A gyro on a small quadcopter's circuit board must be shielded from motor vibration of roughly 450 to 1,100 Hz. Four soft mounts carry the 5 g board, and each also supports one foot of the canopy above it. Design the mount.

Heights are from the frame's shoulder, 3.6 mm in diameter, on which it stands. A post 2.4 mm in diameter rises 1.2 mm from the shoulder, and a 1.2 mm screw runs down the axis into it. The board lies between 1.6 and 2.6 mm. Its eye is 3.1 mm in diameter and open to the board's edge through a 2.7 mm mouth. The canopy's foot, a flat disc of 5.5 mm, is screwed down until its underside is at 4.0 mm; there must be no rattle.

A push on the canopy adds 2.5 N to each mount. The board gets warm. We use 48,000 a year.

Soft, springy and unharmed by a warm board: that points to silicone, and the gyro needs a very soft one, of 10 Shore A. It is pressed in a mould that parts through the axis, round a stepped pin which draws out first.

The waist is 3.1 mm across and 1.0 mm high, to fill the board's eye. It squeezes by 0.4 mm through the mouth and then stays put. Flanges of 4.0 mm overlap the board by 0.45 mm round the eye, and their outer edges are rounded by 0.25 mm.

The lower bore of 2.4 mm takes the post for 1.2 mm. Above it the bore narrows to 1.3 mm, just clear of the screw, which leaves 0.9 mm of rubber inside the board's eye.

The free height is 4.45 mm, so the foot compresses it by 0.45 mm, a tenth, and nothing rattles. The extra 2.5 N bears on the shoulder and on the post's end, together about 8 mm², or 0.31 MPa.

To shield the gyro, the board must ring below 450 / √2 = 320 Hz. The open eye bears on about 3.6 mm² of each flange, with some 1.5 mm of rubber above the board and as much below. At 10 Shore A, with a modulus of about 0.4 MPa, that makes 2 × 0.4 × 3.6 / 1.5 = 1.9 N/mm, on which a quarter of the board, 1.25 g, rings at about 200 Hz, or roughly 300 Hz when the board rocks on its mounts. Rocking is then cut by only a fifth at 450 Hz, but by nine tenths at 1,100 Hz.

Flanges of 4.5 mm would put 6 mm² each against the board. In common silicone of 40 Shore A, with a modulus of 1.7 MPa, they make 2 × 1.7 × 6 / 1.5 = 14 N/mm and about 530 Hz, amid the motors' range. Even at 10 Shore A the board would rock on them at about 380 Hz.

A push sinks the canopy by over a millimetre on such soft rubber, and it springs back. The board sinks about half as far, so the frame's designer is asked to lower the battery by 0.2 mm, which leaves 1 mm of air under the board's USB socket.

The part in build123d (millimetres):

```python
"""Grommet. Drawn at its free height: the canopy's foot squeezes it."""

from build123d import *

BAR_TOP = 11.8
POST_D = 2.4
POST_TOP = 13
BOARD_T = 1
BOARD_Z = 13.4
EYE_D = 3.1
GROMMET_D, GROMMET_BORE, GROMMET_SQUEEZE = 4, 1.3, 0.45  # in silicone of 10 Shore A; on wider flanges or harder rubber the board rings with the motors
FOOT_Z = 15.8

low, high, top = BOARD_Z - BAR_TOP, BOARD_Z + BOARD_T - BAR_TOP, FOOT_Z + GROMMET_SQUEEZE - BAR_TOP
socket, bore, waist, rim_r = POST_D / 2, GROMMET_BORE / 2, EYE_D / 2, GROMMET_D / 2
with BuildPart() as grommet:
    with BuildSketch(Plane.XZ) as section:
        Polygon((socket, 0), (rim_r, 0), (rim_r, low), (waist, low), (waist, high), (rim_r, high), (rim_r, top), (bore, top),
                (bore, POST_TOP - BAR_TOP), (socket, POST_TOP - BAR_TOP), align=None)
        fillet(section.vertices().group_by(Axis.X)[-1], 0.25)
    revolve(axis=Axis.Z)

result = grommet.part
```
